- One of two rails on a drone's top plate that anchor the battery straps; 240 a year.
- The plate is 1.5 mm thick. M3 screws 6 mm long come up through it on the rail's centreline, at 0 and ±45 mm from the middle.
- Two straps of 20 mm webbing pass crosswise beneath the rail, centred at ±22 mm, and each pulls it up with 50 N.
- The webbing must not chafe.
- The battery's side lies 15 mm from the rail's centreline.
- Every gram counts.

A strap pulls up midway between two screws 45 mm apart, so the rail is a short beam: 50 N x 45 mm / 4 = 0.56 N m. I make it a closed box over each strap, 10 mm wide and 9 mm high, with 1 mm walls and a 1.5 mm floor. With its edges rounded, its section modulus of about 82 mm3 gives 6.9 MPa, low for nylon.

Powder printing forms the hollow without a mould. The strap slots are 22 x 3 mm, and the floor above each has 1.5 mm round edges where the webbing turns. The battery's side lies 20 mm inward of the rail's outer face, so the webbing also bends over the outer top edge on its way up, and a square edge would chafe it there. The top edge therefore has a 1 mm radius all round, which still leaves 1 mm of wall at the corners.

Brass inserts at the three screws take the 4.5 mm of thread that stands above the plate. Overall the rail is 104 x 10 x 12 mm, which leaves 10 mm between it and the battery.

CAD program (CadQuery, mm):

```python
"""Battery rail."""

import cadquery as cq

M3_INSERT_D = 4                     # heat-set brass inserts
INSERT_HOLE = 5.6                   # depth for an insert 4 long
BOSS_D = 7.6
RAIL_L = 104
RAIL_W = 10
RAIL_H = 12
RAIL_WALL = 1
RAIL_R = 2
RAIL_TOP_R = 1                      # the webbing bends over the top edge to the battery
RAIL_FLUTE_D = 2.4
RAIL_SCREW_Y = (-45, 0, 45)         # a screw on each side of each strap
STRAP_Y, STRAP_SLOT, STRAP_FLOOR = 22, (22, 3), 1.5   # for 20 mm webbing, which runs under a floor with round edges
LOW = (True, True, False)

rail = (
    cq.Workplane("XY")
    .box(RAIL_W, RAIL_L, RAIL_H, centered=LOW)
    .edges("|Z").fillet(RAIL_R)
    .faces(">Z").edges().fillet(RAIL_TOP_R)
)
flutes = (
    cq.Workplane("XY")
    .pushPoints([(0, -RAIL_L / 2), (0, RAIL_L / 2)])
    .circle(RAIL_FLUTE_D / 2)
    .extrude(RAIL_H)
)
# hollow underneath, between its screws
hollows = (
    cq.Workplane("XY")
    .pushPoints([(0, -RAIL_SCREW_Y[-1] / 2), (0, RAIL_SCREW_Y[-1] / 2)])
    .rect(RAIL_W - 2 * RAIL_WALL, RAIL_SCREW_Y[-1] - BOSS_D)
    .extrude(RAIL_H - RAIL_WALL)
    .edges("|Z").fillet(RAIL_R)
)
rail = rail.cut(flutes).cut(hollows)

# Over each strap a floor closes the channel to a box
width, height = STRAP_SLOT
floors = (
    cq.Workplane("XY", origin=(0, 0, height))
    .pushPoints([(0, -STRAP_Y), (0, STRAP_Y)])
    .rect(RAIL_W, width + 2 * STRAP_FLOOR)
    .extrude(STRAP_FLOOR)
)
rail = rail.union(floors)
rounded = (
    cq.Workplane("XY", origin=(0, 0, height))
    .box(RAIL_W, width, RAIL_H, centered=LOW)
    .edges("|Y").fillet(STRAP_FLOOR)
)
slot = (
    cq.Workplane("XY")
    .box(2 * RAIL_W, width, height + STRAP_FLOOR, centered=LOW)
    .cut(rounded)
)
for y in (-STRAP_Y, STRAP_Y):
    rail = rail.cut(slot.translate((0, y, 0)))

inserts = (
    cq.Workplane("XY")
    .pushPoints([(0, y) for y in RAIL_SCREW_Y])
    .circle(M3_INSERT_D / 2)
    .extrude(INSERT_HOLE)
)
result = rail.cut(inserts)
```
